A telescopic shaft turns the tool of a delta robot. This part joins the shaft's hollow 20 mm spline to the cardan joint above it. All distances run from the joint's centre along the shaft.

The joint's ring is 48 mm wide between the faces you straddle, and its corners sweep a radius of 33 mm. It carries two 8 mm pins, in flanged bushes of 10 mm outside diameter, 7.5 mm long including a 1 mm flange. The spline may come as near as 39 mm; it is bought with its end machined to our wishes and must come off for service. When the telescope shuts, a soft ring, 22 mm inside and 54 outside, lands on your part at 59 mm. The ring lies in a collar of 58.2 mm bore, chamfered 3 mm at its rim; the rim then reaches up round your part to 47 mm, and nearer the joint as the ring gives.

Loads: up to 8.5 N m of torque at the greatest lean, and 2.95 kN along the shaft in either direction if the controller fails. The joint leans up to 35° at work. We need 100 a year.

The spline has to come off again, so I clamp it: a 20 mm bore, 20 mm long, in a hub slit 2 mm wide. The slit runs across the bore and stops 18 mm beyond the axis, which leaves 9 mm of metal as a hinge. To pass 8.5 N m at a friction of 0.15, each half must grip with 8.5/(2 × 0.15 × 0.01) = 2.8 kN.

Friction alone shouldn't hold 2.95 kN of pull. The M5 bolt therefore lies 11.5 mm off the axis and passes through a notch that I ask for in the spline.

The ears stand 50.2 mm apart: the ring, two bush flanges and 0.1 mm of play per side. They widen to 64 mm outside, so that the bushes sit in full depth, and run into the hub with 16 mm radii. The throat at 39 mm clears the ring's corners by 6.

The hub is 54 mm in diameter, like the soft ring that lands on it. It is turned from 6061 bar; the ears are milled and the slit is cut last.

CAD program (build123d, mm):

```python
"""Head fork. Its hub is slit, and clamps the spline. z runs from the joint's centre toward the spline: the part is drawn upside down."""

import math
from build123d import *

PITCH = {3: 0.5, 4: 0.7, 5: 0.8, 6: 1, 8: 1.25}
CLEARANCE = {3: 3.4, 4: 4.5, 5: 5.5, 6: 6.6, 8: 9}
COUNTERBORE = {3: 6, 4: 8, 5: 9.5, 6: 11.1}
LEAD = 0.5  # lead-in chamfer
FLOAT = 0.1
CARDAN_BUSH = (8, 10, 7.5, 15)
BUSH_WALL = 1
RING_X = 24
EAR_IN = RING_X + BUSH_WALL + FLOAT
EAR_R = 10
EAR_ROOT = 16
FORK_R = 27
FORK_THROAT = 39
EAR_OUT, FORK_FLARE = 32, (41, 47)  # the fork widens toward its ears
FINE_PITCH = 1  # for sizes that aren't in PITCH
HEAD_END, HEAD_SLIT = 59, (2, 18)  # the slit's width, and where it ends beyond the axis
PINCH_Y, PINCH_Z, PINCH_SEAT, PINCH_BOLT = -11.5, 47, 9, (5, 25)  # the bolt passes through a notch in the spline
SPLINE = (20, 14, 478)
FOOT_END = 79
FORK_PROFILE = [(0, -EAR_R - 0.5), (EAR_OUT, -EAR_R - 0.5), (EAR_OUT, FORK_FLARE[0]), (FORK_R, FORK_FLARE[1])]
HEAD_PROFILE = [*FORK_PROFILE, (FORK_R, HEAD_END, LEAD), (0, HEAD_END)]
HANGING = (Align.CENTER, Align.CENTER, Align.MAX)
CUT = Mode.SUBTRACT


def half_section(points):
    """Half of a turned piece's section, from (radius, z); a third number is a chamfer, or a radius if negative."""
    with BuildSketch(Plane.XZ) as section:
        with BuildLine():
            Polyline(*[p[:2] for p in points], close=True)
        make_face()
        for r, z, edge in [p for p in points if len(p) == 3]:
            corner = section.vertices().sort_by_distance((r, z, 0))[0]
            chamfer(corner, edge) if edge > 0 else fillet(corner, -edge)
    return section.sketch


def turned(points):
    with BuildPart() as body:
        revolve(half_section(points), Axis.Z)
    return body.part


def thread_depth(size, engaged):
    return math.ceil(2 * (engaged + 1.5 * PITCH.get(size, FINE_PITCH))) / 2


def tapped(size, engaged):
    """A blind tapped hole, down from z = 0, for a screw that enters so far."""
    thread, pitch = thread_depth(size, engaged), PITCH.get(size, FINE_PITCH)
    core, floor = (size - pitch) / 2, thread + 2 * pitch
    return turned([(0, -floor), (core, -floor), (core, -thread), (size / 2, -thread), (size / 2, 0), (0, 0)])


def seat(size, depth):
    """A flat-bottomed bore with its lead-in."""
    return turned([(0, -depth), (size / 2, -depth), (size / 2, -LEAD), (size / 2 + LEAD, 0), (0, 0)])


def counterbored(size, sink, depth):
    wide, hole = COUNTERBORE[size] / 2, CLEARANCE[size] / 2
    return turned([(0, -depth), (hole, -depth), (hole, -sink), (wide, -sink), (wide, 0), (0, 0)])


def facing(point, way):
    """A place whose z points out of the work along way."""
    return Plane(origin=point, z_dir=way).location


def above(z, points=((0, 0),)):
    return [Pos(x, y, z) for x, y in points]


def bore_at(places, hole):
    """Takes a hole out of the piece that is being built, at each place."""
    with Locations(*places):
        add(hole, mode=CUT)


def corners_at(sketch, points):
    return [sketch.vertices().sort_by_distance((x, y, 0))[0] for x, y in points]


def ear_outline():
    """The fork seen along its pins: the ear, and the body from the throat on."""
    with BuildSketch(Plane.YZ) as side:
        Circle(EAR_R)
        Rectangle(2 * EAR_R, FORK_THROAT, align=(Align.CENTER, Align.MIN))
        with Locations((0, FORK_THROAT)):
            Rectangle(3 * FORK_R, FOOT_END, align=(Align.CENTER, Align.MIN))
        fillet(corners_at(side, [(EAR_R, FORK_THROAT), (-EAR_R, FORK_THROAT)]), EAR_ROOT)
    return side.sketch


def inner_fork(profile):
    with BuildPart() as fork:
        add(turned(profile))
        extrude(ear_outline(), amount=EAR_OUT + 1, both=True, mode=Mode.INTERSECT)
        with Locations((0, 0, FORK_THROAT)):
            Box(2 * EAR_IN, 3 * FORK_R, FOOT_END, align=HANGING, mode=CUT)
        Cylinder(CARDAN_BUSH[1] / 2, 3 * FORK_R, rotation=(0, 90, 0), mode=CUT)
    return fork.part


PINCH = facing((PINCH_SEAT, PINCH_Y, PINCH_Z), (1, 0, 0))

(size, length), (slit, slit_end) = PINCH_BOLT, HEAD_SLIT
with BuildPart() as fork:
    add(inner_fork(HEAD_PROFILE))
    bore_at(above(HEAD_END), seat(SPLINE[0], HEAD_END - FORK_THROAT))
    bore_at([PINCH * Pos(0, 0, FORK_R)], counterbored(size, FORK_R, FORK_R + PINCH_SEAT))
    bore_at([PINCH], tapped(size, length))
    with Locations((0, slit_end, FORK_THROAT)):
        Box(slit, 2 * FORK_R, HEAD_END, align=(Align.CENTER, Align.MAX, Align.MIN), mode=CUT)

result = fork.part
```
